- Where it sits: on the stepped tail of a piston rod, between the rod's shoulder and the piston. Datum: its seat on the piston, in a recess 2 mm deep.
- Rod: tail 6.35 mm, shoulder 7.92 mm across at 17 mm from the datum.
- Job: enter a 3/8 in lip seal in the cylinder's front head over the last 11 mm or so of the outward stroke and so trap air. The seal's free lip is about 8.9 mm inside. The pocket behind it is 10.3 mm across and 24 mm deep.
- Load: piston thrust passes through it to the rod, 394 N in use and 973 N at the 17 bar rating.
- Speed up to 300 mm/s; 1,200 a year.

This is a spacer that also works as a cushion plunger. Its length is set by the rod's shoulder at 17 mm and its outside by the seal at 9.53 mm.

The bore is 6.5 mm, so it slips over the 6.35 mm tail. At the front the outside tapers to 8.5 mm over 1.5 mm and enters the seal below its free lip.

The smallest contact is on the rod's shoulder: π/4 × (7.92² − 6.5²) = 16 mm². That gives 25 MPa in use and 61 MPa at 17 bar, before the tightening load, which brass carries. C360 bar turns to a smooth surface for the seal, and the piece needs no thread or flats because the piston clamps it.

CAD program (CadQuery, mm):

```python
"""Cushion sleeve."""

import cadquery as cq

IN = 25.4
BOSS_D, BOSS_L, BOSS_BORE, BOSS_NOSE = 0.375 * IN, 17, 6.5, (8.5, 1.5)  # the cushion acts over the last 11 mm or so of the stroke


def profile(*points, plane="XZ"):
    """Half the section of a round piece, from (diameter, z) corners."""
    return cq.Workplane(plane).polyline([(d / 2, z) for d, z in points]).close()


nose_d, nose_l = BOSS_NOSE
sleeve = profile(
    (BOSS_BORE, 0), (BOSS_D, 0), (BOSS_D, BOSS_L - nose_l), (nose_d, BOSS_L), (BOSS_BORE, BOSS_L)
).revolve(360, (0, 0, 0), (0, 1, 0))

result = sleeve
```
